- Drives a boat's rudder wheel from a worm gearmotor.
- Wheel: bronze, 54 teeth, module 2, 20° spur, 12 mm wide. Shaft centres are 72 mm apart.
- Datum: underside of the motor's mounting plate, measured downwards. The wheel's teeth lie from 11.5 to 23.5 mm, the motor shaft ends at 36.5 mm, and a shelf lies at 45 mm. Screw heads stand 3.3 mm below the plate.
- Shaft: 12 mm, with a 4 × 4 × 20 mm key centred at 24.5 mm, sunk 2.5 mm.
- Torque: 10 N m rated, 16 N m peak, both ways.
- The gear must not slide down the shaft.
- Salty, damp air inside the hull; rare attention.
- Eight a year.

Centres of 72 mm with 54 teeth of module 2 leave 18 teeth here. At 16 N m the tooth force is 16 / 0.018 = 890 N, which bends a 12 mm wide tooth to about 120 MPa. Stainless 316 yields near 205 MPa and needs no coating in salty air, so it is turned from bar and hobbed.

The teeth sit at the top, level with the wheel's. A 28 mm hub hangs below them and brings the length to 26 mm, so the whole key is covered. At the peak the key presses on the hub's keyway with about 110 MPa; a gear of tooth width alone would hold roughly half the key.

The broached keyway reaches 7.8 mm from the axis, 0.3 mm clear of the key's top. An M5 set screw in the hub presses on the key and keeps the gear from sliding. Its thread has 6.2 mm of wall.

The part in CadQuery (millimetres):

```python
"""Rudder pinion. z runs down from the top of the teeth, 11.5 mm below the underside of the motor's mounting plate."""

import math
import cadquery as cq

MODULE = 2
PINION_TEETH = 18
BACKLASH = 0.15
GEAR_W = 12
GEAR_H = 26
GEAR_PIN_Z = 19
PINION_HUB = 28
KEY = 4
KEYWAY_R = 7.8
GEARMOTOR_SHAFT = 12


def radial(angle, r=1):
    return (r * math.cos(math.radians(angle)), r * math.sin(math.radians(angle)))


def gear_blank(teeth, hub, shaft):
    tip = MODULE * (teeth / 2 + 1)
    return (
        cq.Workplane("XY")
        .circle(tip).extrude(GEAR_W)
        .faces(">Z").workplane().circle(hub / 2).extrude(GEAR_H - GEAR_W)
        .faces(">Z").workplane().hole(shaft + 0.03)
        .faces(">Z").edges().chamfer(0.5)
        .faces("<Z").edges(cq.selectors.RadiusNthSelector(0)).chamfer(0.5)
    )


def involute_teeth(teeth):
    """The outline of a 20 degree spur gear with a tooth on +x."""
    pitch, pressure = MODULE * teeth / 2, math.radians(20)
    base, root, tip = pitch * math.cos(pressure), pitch - 1.25 * MODULE, pitch + MODULE + 0.2
    roll = lambda a: math.tan(a) - a
    half = lambda r: math.degrees((math.pi * MODULE / 2 - BACKLASH) / (2 * pitch) + roll(pressure) - roll(math.acos(min(base / r, 1))))
    low, step = max(base, root + 0.35 * MODULE), 360 / teeth
    mid, foot = (low + tip) / 2, half(low) + math.degrees(0.2 * MODULE / root)
    outline = cq.Workplane("XY").moveTo(*radial(-half(low), low))
    for k in range(teeth):
        a = k * step
        outline = (
            outline
            .threePointArc(radial(a - half(mid), mid), radial(a - half(tip), tip))
            .lineTo(*radial(a + half(tip), tip))
            .threePointArc(radial(a + half(mid), mid), radial(a + half(low), low))
            .lineTo(*radial(a + half(low), root + 0.2 * MODULE))
            .lineTo(*radial(a + foot, root))
            .lineTo(*radial(a + step - foot, root))
            .lineTo(*radial(a + step - half(low), root + 0.2 * MODULE))
        )
        if k < teeth - 1:
            outline = outline.lineTo(*radial(a + step - half(low), low))
    return outline.close()


keyway = cq.Workplane("XY").box(KEYWAY_R, KEY, GEAR_H, centered=(False, True, False))
pin_hole = cq.Workplane("YZ", origin=(0, 0, GEAR_PIN_Z)).circle(5 / 2).extrude(PINION_HUB)

pinion = (
    gear_blank(PINION_TEETH, PINION_HUB, GEARMOTOR_SHAFT)
    .intersect(involute_teeth(PINION_TEETH).extrude(GEAR_H))
    .cut(keyway)
    .cut(pin_hole)
)

result = pinion
```
